- The bright front ring of a dashboard gauge: it closes the gauge for good, presses the front seal and covers the edge of the panel hole.
- Datum: front face of the glass, forward positive. The glass is 94 mm across.
- An O-ring, 87 mm bore and 2 mm cord, lies on the glass. Squeeze it 10 to 30% and keep it out of sight.
- The case flange is 94.8 mm across. Its back face is at -7.05, and the ring must hold on behind it. The flange's rear outer edge is rounded to 0.5 mm.
- The panel hole is up to 86 mm. The panel bears on the back of this ring with about 1,060 N when the gauge is clamped.
- A viewing opening of at least 75 mm must stay clear.
- Rain, hose water and hand polishing; -20 to +85 °C.
- Quantity: 3,000 a year.

Nobody reopens this joint, so one sheet-metal ring can be seal cover, trim and fastening together. I use 0.46 mm stainless steel 304, which polishes well and needs no plating. A laser-cut disc is drawn, pierced to 84 mm after the draw and polished; the skirt is rolled over at assembly.

The raised crest is the O-ring's groove. Its underside stands 1.56 mm above the glass, which squeezes the 2 mm cord by 22%. Inside the crest the lip drops to 0.2 mm above the glass and hides the cord without resting on it.

The skirt is 96 mm outside and clears the flange by 0.14 mm all round. Its rolled edge reaches 2.1 mm in behind the flange. There it lies flat between flange and panel, so the clamping force only squeezes it. All bends have a middle radius of 0.8 mm.

CAD program (FreeCAD, mm):

```python
"""Bezel. The front face of the glass is at z = 9.05 (LENS_FRONT); z points forward."""

import math

import FreeCAD as App
import Part
from FreeCAD import Vector

BEZEL_D = 96
BEZEL_OPENING = 84
LIP_R = 42.5
CREST = (43.6, 45.7)
STEP_R = 46.5
BEZEL_T, BEZEL_BEND, ROLLED_R = 0.46, 0.8, 45.3
FLANGE_Z = 5
FLANGE_T = 3
FOAM_T = 1.5
FOAM_SQUEEZE = 0.3
LENS_T = 3
CORD = 2
CORD_SQUEEZE = 0.22
FOAM_H, CORD_H = FOAM_T * (1 - FOAM_SQUEEZE), CORD * (1 - CORD_SQUEEZE)
LENS_Z = FLANGE_Z + FOAM_H
LENS_FRONT = LENS_Z + LENS_T
FLANGE_BACK = FLANGE_Z - FLANGE_T


def draw_side(points, bend, offset):
    """Draw the line to the left of a pressed section's middle line, with its bends."""
    points = [Vector(x, 0, z) for x, z in points]
    runs = [(b - a).normalize() for a, b in zip(points, points[1:])]
    shifts = [Vector(-d.z, 0, d.x) * offset for d in runs]

    edges = []
    start = points[0] + shifts[0]
    for i, corner in enumerate(points[1:-1]):
        angle = runs[i].getAngle(runs[i + 1])
        setback = bend * math.tan(angle / 2)
        a = corner - runs[i] * setback + shifts[i]
        b = corner + runs[i + 1] * setback + shifts[i + 1]
        bulge = (b - a).Length / 2 * math.tan(angle / 4)
        middle = (a + b) * 0.5 + (runs[i] - runs[i + 1]).normalize() * bulge
        edges.append(Part.makeLine(start, a))
        edges.append(Part.Arc(a, middle, b).toShape())
        start = b
    edges.append(Part.makeLine(start, points[-1] + shifts[-1]))
    return edges


def bezel_section():
    """Lip, crest, step and skirt, down to the rolled edge."""
    half = BEZEL_T / 2
    crest, step = LENS_FRONT + CORD_H + half, LENS_FRONT + half + 0.2
    skirt, back = BEZEL_D / 2 - half, FLANGE_BACK - half
    return [(BEZEL_OPENING / 2, step), (LIP_R, step), (CREST[0], crest), (CREST[1], crest), (STEP_R, step),
            (skirt, step), (skirt, back), (ROLLED_R, back)]


points = bezel_section()
half = BEZEL_T / 2

# out along the upper line, back along the lower one
upper = draw_side(points, BEZEL_BEND, half)
lower = draw_side(points[::-1], BEZEL_BEND, half)
rolled_end = Part.makeLine(upper[-1].Vertexes[-1].Point, lower[0].Vertexes[0].Point)
lip_end = Part.makeLine(lower[-1].Vertexes[-1].Point, upper[0].Vertexes[0].Point)
section = Part.Face(Part.Wire([lip_end] + upper + [rolled_end] + lower))

result = section.revolve(Vector(0, 0, 0), Vector(0, 0, 1), 360)
Part.show(result)
```
